Please design the body that closes the front electronics bay of a washing drone and gives its computer cooling air. Measure up from the deck, forward from the bay's rear face and sideways from the centreline.

- The deck is at 0 and the sensor tray's underside at 87. A foam gasket squeezed to 1 mm lies at each.
- Both have 3.4 mm holes at ±44.5, 32 forward, and ±30, 80 forward.
- The computer's lid is at 43, with a 1 mm gasket. Its heat sink and fan stand 40 high in an area 55 wide by 41 long, centred 46 forward. They need 2.9 L/s from the left, out on the right, kept apart from the electronics.
- Two battery connectors, 10 × 30, pass through the rear face at ±28, 48 up. Each has M3 screws 21 above and below. A 4 mm cut corner lies outboard, at the top on the right and at the bottom on the left.

Stay within ±56 and 101 forward. Outdoors, wet, 0 to 45 °C. We need 120 a year.

The hard part is a wet air path through a dry bay. At 120 a year I print the shell in PA12 powder, because duct and shell can then be one piece that no simple mould would release.

Walls are 1.6 mm, and 1.2 mm in the sunk panels of the flanks, where the air slots are. The duct's floor is 44 above the deck, where it meets the computer's gasket, and its 55 × 41 mouth lets the sink and fan stand inside. Its roof clears them by 0.6. Eight slots of 25 × 3.4 on each side give about 660 mm², so 2.9 L/s passes at 4.4 m/s.

Ledges 4 mm wide at top and bottom carry the foam. At each screw a boss has a 6 mm foot that stands 1 mm proud, so the screw pulls up on plastic and the gasket keeps its squeeze. Pilots of 2.3 mm take 2.9 thread-forming screws.

The connector windows have 0.3 mm of room all round and follow the cut corner, so neither connector fits the wrong way.

CAD program (build123d, mm):

```python
"""Nose shell. X right, Y forward, Z up; the deck lies at z = 299 and the bay's rear face at y = 44."""

from functools import cache
from math import radians, sin, tan
from build123d import *

ADD, CUT, KEEP = Mode.ADD, Mode.SUBTRACT, Mode.INTERSECT
UP = (0, 0, 1)
FORE = (0, 1, 0)
AFT = (0, -1, 0)
SIDES = (1, -1)
CLEAR = {2: 2.4, 2.2: 2.6, 2.9: 3.4, 3: 3.4, 4: 4.5, 5: 5.3}
PILOT = {2.2: 1.75, 2.9: 2.3}  # thread-forming screws in PA12
WALL = 1.6


def mirrored(*points):
    return [(side * p[0], *p[1:]) for p in points for side in SIDES]


def level(points, z):
    return [(p[0], p[1], z) for p in points]


FRAME_Z = (269, 299)
FRAME_NOSE = 135
FRAME_CHAMFER = 2.5
NOSE_SCREWS = mirrored((44.5, 76), (30, 124))
BROW_Z = 386
BOSS_H = 11
NOSE_BACK = 44
GASKET_GAP = 1.0
GASKET_W = 3.5
FRONT_EYE_X = 43
FRONT_EYE_Y = 136
LOW_EYE_Z = 339
SIDE_PANEL = [(47, 303, 2), (72, 303, 2), (78, 382, 2), (47, 382, 2)]
PANEL_DEEP = 0.4
SEAM_W = 1.2
NOSE_SEAM_Y = 100
BATTERY_Z = 347
SOCKET_X = 28
SOCKET_SIZE = (10, 30)
SOCKET_SCREW_Z = 21
SOCKET_KEY = 4
DUCT_X, DUCT_ROOF, DUCT_MOUTH = 36, 384.2, (55, 41)
VENT_Y, VENT_SIZE, VENT_FOOT, VENT_PITCH, VENT_ROWS = 62, (25, 3.4), 346.4, 4.6, 8
COMPUTER_Z = 334
AVIONICS_Y = 90


def outline(points, plane=Plane.XY):
    """A face through corners (u, v) or (u, v, radius)."""
    corners, runs = [Vector(*p[:2]) for p in points], []
    for k, corner in enumerate(corners):
        r = points[k][2] if len(points[k]) > 2 else 0
        a, b = (corners[k - 1] - corner).normalized(), (corners[(k + 1) % len(corners)] - corner).normalized()
        half = radians(a.get_angle(b)) / 2
        runs.append([corner + a * (r / tan(half)), corner + (a + b).normalized() * (r / sin(half) - r), corner + b * (r / tan(half))] if r else [corner])
    edges = []
    for run, following in zip(runs, runs[1:] + runs[:1]):
        if len(run) == 3:
            edges.append(Edge.make_three_point_arc(*run))
        if (following[0] - run[-1]).length > 1e-5:
            edges.append(Edge.make_line(run[-1], following[0]))
    return plane * Face(Wire(edges))


def inset(points, by):
    """The corners of an outline that lies `by` inside this one."""
    corners, moved = [Vector(*p[:2]) for p in points], []
    turn = 1 if sum(a.cross(b).Z for a, b in zip(corners, corners[1:] + corners[:1])) > 0 else -1
    for k, corner in enumerate(corners):
        a, b = (corner - corners[k - 1]).normalized(), (corners[(k + 1) % len(corners)] - corner).normalized()
        n, m = Vector(-a.Y, a.X) * turn, Vector(-b.Y, b.X) * turn
        p, r = corner + (n + m) * (by / (1 + n.dot(m))), points[k][2] if len(points[k]) > 2 else 0
        moved.append((p.X, p.Y, max(r - by * (1 if a.cross(b).Z * turn > 0 else -1), 0.4) if r else 0))
    return moved


def both_sides(half):
    return half + [(-p[0], *p[1:]) for p in reversed(half)]


def rectangle(us, vs, r=0):
    return [(us[0], vs[0], r), (us[1], vs[0], r), (us[1], vs[1], r), (us[0], vs[1], r)]


def span(half, middle=0):
    return middle - half, middle + half


def slab(points, between, along="z", mode=ADD):
    """Extrudes an outline: (x, y) along z, (y, z) along x, or (x, z) along y."""
    low, high = sorted(between)
    plane = {"z": Plane.XY.offset(low), "x": Plane.YZ.offset(low), "y": Plane.XZ.offset(-high)}[along]
    return extrude(outline(points, plane), high - low, dir=plane.z_dir, mode=mode)


def block(xs, ys, zs, r=0, mode=ADD):
    return slab(rectangle(xs, ys, r), zs, mode=mode)


def stack(*rows, mode=ADD):
    """Lofts through outlines, each (z, corners)."""
    return loft([outline(points, Plane.XY.offset(z)) for z, points in rows], ruled=True, mode=mode)


def posts(points, way, d, length, mode=ADD):
    add([Solid.make_cylinder(d / 2, length, Plane(p, z_dir=way)) for p in points], mode=mode)


def holes(points, way, d, depth):
    posts(points, way, d, depth, CUT)


def oval_prism(place, size, depths):
    """A slot-shaped or round prism along the z of a place."""
    plane = Plane.XY.offset(depths[0])
    face = Face(Wire.make_circle(size[0] / 2, plane)) if size[0] == size[1] else outline(rectangle(span(size[0] / 2), span(size[1] / 2), size[1] / 2), plane)
    return place * Solid.extrude(face, (0, 0, depths[1] - depths[0]))


def facing(at, way, across=None):
    return Plane(at, x_dir=across, z_dir=way).location


SCREW_FOOT_D = 6
LOW_EYES = mirrored((FRONT_EYE_X, FRONT_EYE_Y - 4, LOW_EYE_Z))


def nose_plan(z, wall=0):
    front = FRAME_NOSE - FRAME_CHAMFER + 0.085 * (z - FRAME_Z[1])
    return z, inset(both_sides([(33, front, 5), (53, 112, 6), (53, 80, 8), (46, NOSE_BACK, 3)]), wall)


def nose_tabs(zs):
    """Bosses for the nose's screws, each tied to the wall."""
    posts(level(NOSE_SCREWS, zs[0]), UP, 8, zs[1] - zs[0])
    for x, y in NOSE_SCREWS:
        if y < 100:
            block(sorted((x, x + 7 * x / abs(x))), span(2, y), zs)
        else:
            block(span(2, x), (y, nose_plan(zs[0], 0.3)[1][0][1]), zs)


NOSE_Z, LEDGE_W, DUCT_FLOOR = (FRAME_Z[1] + GASKET_GAP, BROW_Z - GASKET_GAP), GASKET_W + 0.5, COMPUTER_Z + 8 + GASKET_GAP


def nose_duct():
    (length, width), (low, high) = DUCT_MOUTH, NOSE_Z
    rear, front = span(width / 2 + WALL, AVIONICS_Y)
    plan = both_sides([(60, front), (60, NOSE_BACK), (DUCT_X, NOSE_BACK), (DUCT_X, rear)])
    with BuildPart() as duct:
        slab(plan, (DUCT_FLOOR, DUCT_ROOF))
        block(span(length / 2 + GASKET_W), span(width / 2 + GASKET_W, AVIONICS_Y), (DUCT_FLOOR, DUCT_FLOOR + WALL), 2)
        slab(inset(plan, WALL), (DUCT_FLOOR + WALL, DUCT_ROOF - WALL), mode=CUT)
        block(span(length / 2), span(width / 2, AVIONICS_Y), (DUCT_FLOOR, DUCT_FLOOR + WALL), mode=CUT)
        stack(nose_plan(low, WALL / 2), nose_plan(high, WALL / 2), mode=KEEP)
    return duct.part


def socket_plan(play=0, x=0):
    w, h = SOCKET_SIZE[0] / 2, SOCKET_SIZE[1] / 2
    return inset([(x - w, -h), (x + w, -h), (x + w, h - SOCKET_KEY), (x + w - SOCKET_KEY, h), (x - w, h)], -play)


def side_panels():
    with BuildPart() as panels:
        slab(SIDE_PANEL, span(60), "x")
        block(span(60), span(SEAM_W / 2, NOSE_SEAM_Y), (SIDE_PANEL[0][1], SIDE_PANEL[2][1]))
        stack(*[nose_plan(z, PANEL_DEEP) for z in NOSE_Z], mode=CUT)
    return panels.part


@cache
def make_nose_shell():
    (low, high), duct, panels = NOSE_Z, nose_duct(), side_panels()
    with BuildPart() as shell:
        stack(nose_plan(low), nose_plan(high))
        posts(LOW_EYES, AFT, 13, 14)
        stack(nose_plan(low + WALL, WALL), nose_plan(high - WALL, WALL), mode=CUT)
        stack(nose_plan(low, LEDGE_W), nose_plan(high, LEDGE_W), mode=CUT)
        add(duct)
        add(panels, mode=CUT)
        for side in SIDES:
            slab([(side * x, BATTERY_Z + side * z) for x, z, _ in socket_plan(0.3, SOCKET_X)], span(3, NOSE_BACK), "y", CUT)
            holes([(side * SOCKET_X, NOSE_BACK, z) for z in span(SOCKET_SCREW_Z, BATTERY_Z)], FORE, CLEAR[3], 3)
            add([oval_prism(facing((side * 48, VENT_Y, VENT_FOOT + k * VENT_PITCH), (side, 0, 0), FORE), VENT_SIZE, span(5)) for k in range(VENT_ROWS)], mode=CUT)
        holes(LOW_EYES, AFT, 7, 1.5)
        for z, way in ((low, 1), (high, -1)):
            nose_tabs(sorted((z, z + way * (BOSS_H - GASKET_GAP))))
            posts(level(NOSE_SCREWS, z), (0, 0, -way), SCREW_FOOT_D, GASKET_GAP)
            holes(level(NOSE_SCREWS, z - way * GASKET_GAP), (0, 0, way), PILOT[2.9], BOSS_H - 1.5)
    return shell.part


result = make_nose_shell()
```
